A guard is needed for the open side of the tube pump. It keeps fingers off the turning rollers, and users take it off without tools each time they change the tubes.

Take the front locating pin as zero, u to the rear and v up, on the pump's upright side face. A second pin is at u = 134, v = 0. Both are 3 mm thick and stand 3 mm out. Two 6 mm magnets lie flush in the face, 22 mm above the pins.

The opening runs from u = 9 to 109 and over the pump's full height, v = -13 to 45. The pump's front is at u = -9, and a flange begins at u = 146; stay between them. The pump is also open underneath, over the same length, and on its opposite side up to v = 27. The only loads are the guard's own weight and a stray hand. Splashes of reagent are possible. 300 a year.

The magnets decide the material: steel, which they hold directly, with no catch or keeper plate to add. It is laser cut, bent twice and powder coated against splashes.

The side plate is 154.5 x 58 mm, from the pump's front to 0.5 mm short of the flange, and over the pump's full height. It therefore overlaps the opening by 18 mm at the front and 36.5 mm at the rear. The corners have a radius of 1 mm.

A flat plate would close this side only. Fingers would still reach the turning rollers through two openings: 100 x 44 mm underneath and 94 x 40 mm on the opposite side. From u = 5 to 113 the guard is therefore bent under the pump and up its opposite side to v = 27.5, which covers both. It stands 3 mm below the pump, to leave room for the bend, and 4 mm off the opposite side, so that it can be moved off the 3 mm pins. Both gaps are too narrow for a finger. The tube holder swings through this space, so the guard comes off before the holder is opened and goes on after it is shut.

The thickness is 3.04 mm, so that the 3 mm pins end inside the plate and don't stand out. The guard then weighs 465 g, or 4.6 N. Two 3.3 mm holes hang it on the pins. Its centre of mass lies 18 mm inside the side face, so on the pins alone a hand on its far side could tip it off. A hook there reaches over the tube holder's lever, a 3 mm pin at u = 14.8, v = 30 that stands 9 mm out of the opposite side. The hook has 1 mm of room, and when it bears, the pins still hold by 2 mm. Pins and lever carry the weight, and the magnets only have to keep the guard against the face. The user pulls it aside, off the pins, and slides it out to the front.

The part in FreeCAD (millimetres):

```python
"""Pump cover.

x points out of the pump's side face, which is at x = 20.46; y runs as u and z as v, with the front pin at y = 31, z = -8.
"""

import FreeCAD as App
import Part
from FreeCAD import Vector
import math

X = Vector(1, 0, 0)
Y = Vector(0, 1, 0)


def span(pair):
    return abs(pair[1] - pair[0])


plate_3 = 3.04
pump_half, pump_z = 23.5, (-21, 37)
pump_front_y, pump_nose_y = (22, 40), (140, 177)
pump_side = pump_half - plate_3
cover_pins = [(31, -8), (165, -8)]
cover_pull = 4  # room on the opposite side to move the cover off its 3 mm pins
shield_y = (pump_front_y[1] - 4, pump_nose_y[0] + 4)  # overlaps the openings underneath and opposite
shield_x, shield_z = -pump_half - cover_pull, pump_z[0] - plate_3  # its inner faces
lever_at, lever_room = (45.8, 22), 2.5  # the tube holder's lever, a 3 mm pin, and half the width of the hook's slot


def END(x):
    """Sketch plane with y and z."""
    return lambda u, v: Vector(x, u, v)


def FRONT(y):
    """Sketch plane with x and z."""
    return lambda u, v: Vector(u, y, v)


def polygon(plane, points):
    """A face through points (u, v) or (u, v, corner radius), with square corners."""
    corners = [plane(p[0], p[1]) for p in points]
    bends = []
    for i, p in enumerate(points):
        at = corners[i]
        r = p[2] if len(p) > 2 else 0
        a = (corners[i - 1] - at).normalize()
        b = (corners[(i + 1) % len(corners)] - at).normalize()
        bends.append((r, at + a * r, at + (a + b) * (r * (1 - math.sqrt(0.5))), at + b * r))
    edges = []
    for i, (r, start, middle, end) in enumerate(bends):
        edges.append(Part.LineSegment(bends[i - 1][3], start).toShape())
        if r:
            edges.append(Part.Arc(start, middle, end).toShape())
    return Part.Face(Part.Wire(edges))


def rectangle(plane, u, v, r=0):
    return polygon(plane, [(u[0], v[0], r), (u[1], v[0], r), (u[1], v[1], r), (u[0], v[1], r)])


side = rectangle(END(pump_side), (pump_front_y[0], pump_nose_y[1] - 0.5), pump_z, 1).extrude(X * plate_3)

# bent under the pump and up its opposite side
shield = polygon(FRONT(shield_y[0]), [
    (shield_x - plate_3, 0), (shield_x - plate_3, shield_z - plate_3, 2 * plate_3),
    (pump_half, shield_z - plate_3, 2 * plate_3), (pump_half, 0),
    (pump_side, 0), (pump_side, shield_z, plate_3), (shield_x, shield_z, plate_3), (shield_x, 0),
]).extrude(Y * span(shield_y))

(front, back), (y, z) = shield_y, lever_at
# its hook is open to the rear, so that the cover slides off to the front
hook = polygon(END(shield_x - plate_3), [
    (front, 0), (back, 0), (back, z - lever_room, 1), (y - lever_room, z - lever_room), (y - lever_room, z + lever_room),
    (y + 4.2, z + lever_room, 1), (y + 4.2, z + lever_room + 4, 1), (front, z + lever_room + 4, 1),
]).extrude(X * plate_3)

part = side.fuse(shield).fuse(hook).removeSplitter()
for y, z in cover_pins:
    part = part.cut(Part.makeCylinder(3.3 / 2, plate_3, Vector(pump_side, y, z), X))

result = part
Part.show(result)
```
